The deck carries a tote on a robot's lift carriage; 200 a year. Datum: the carriage's middle, and the top of two cross beams that it rests on. The beams run along y at x = ±297 mm, are 20 mm wide and can be tapped. Totes slide in along x on two plastic wear strips, 50 mm wide and centred at y = ±175 mm, which the deck supports over its full length. A full tote weighs 490 N. A 15 mm shaft crosses along y at x = -245 mm, 12 mm below the beam tops, with a coupling 34 mm across and 50 mm long at y = 0. Belt covers, with their screw heads, reach in to y = ±222 mm. A sensor with a 9 mm lens looks up from below at x = 280, y = -67 mm. The deck is raised at every pick, so keep it light. It gets scuffed and wiped.

Each strip puts 245 N on a span of 574 mm between the beams. A flat 3 mm sheet, 115 mm wide under each strip, would sag about 12 mm. I fold down a 22 mm flange along each long edge; the sag falls to about 0.4 mm, and the stress stays under 40 MPa in the flat ends. The flanges stop at x = ±230 mm, which clears the shaft by 7.5 mm.

The sheet is 614 mm long, flush with the beams' outer faces, and 430 mm wide over the flanges. Two windows of 245 x 200 mm take out about 2.3 kg, and a 51 mm web between them ties the sides. One window also clears the coupling, which stands 5 mm above the beam tops. Stainless 304 needs no coat that could scuff off. Four M4 screws hold the deck to the beams, six M3 threads take the strips, and a 12 mm hole serves the sensor.

CAD program (CadQuery, mm):

```python
"""Deck."""

import cadquery as cq

CLEAR = {3: 3.4, 4: 4.5, 5: 5.5, 6: 6.6, 8: 9, 10: 11}  # ISO 273 clearance holes
CROSS_X = 297
CROSS_W = 20
DECK_T = 3
DECK_Y = 215
DECK_SCREWS = (2 * CROSS_X - 12, 240)
STRIP_Y = 175
STRIP_SCREWS = (-260, 0, 260)
DECK_X = CROSS_X + CROSS_W / 2
ARM_PULLEY_X = 245
DECK_SENSOR = (32, 30, 14)
DECK_SENSOR_Y = -67

FOLD_L = 2 * (ARM_PULLEY_X - 15)
FOLD_H = 22  # flange depth below the deck's underside

# Sheet folded down at the front and rear, with an inside bend radius of DECK_T
inside = (
    cq.Workplane("XY", origin=(0, 0, -FOLD_H))
    .box(FOLD_L, 2 * (DECK_Y - DECK_T), FOLD_H, centered=(True, True, False))
    .edges("|X and >Z")
    .fillet(DECK_T)
)
folded = (
    cq.Workplane("XY", origin=(0, 0, -FOLD_H))
    .box(FOLD_L, 2 * DECK_Y, FOLD_H + DECK_T, centered=(True, True, False))
    .edges("|X and >Z")
    .fillet(2 * DECK_T)
    .cut(inside)
)

plate = (
    cq.Workplane("XY")
    .rect(2 * DECK_X, 2 * DECK_Y - 14)
    .extrude(DECK_T)
    .edges("|Z")
    .fillet(4)
)

windows = (
    cq.Workplane("XY")
    .pushPoints([(148, 0), (-148, 0)])
    .rect(245, 200)
    .extrude(DECK_T)
    .edges("|Z")
    .fillet(30)
)

deck = folded.union(plate).cut(windows)

result = (
    deck.faces(">Z")
    .workplane(origin=(0, 0, DECK_T))
    .rarray(*DECK_SCREWS, 2, 2)
    .hole(CLEAR[4])
    .faces(">Z")
    .workplane(origin=(0, 0, DECK_T))
    .pushPoints([(CROSS_X - (CROSS_W + DECK_SENSOR[2]) / 2, DECK_SENSOR_Y)])
    .hole(12)
    .faces(">Z")
    .workplane(origin=(0, 0, DECK_T))
    .pushPoints([(x, y) for y in (STRIP_Y, -STRIP_Y) for x in STRIP_SCREWS])
    .hole(3)
)
```
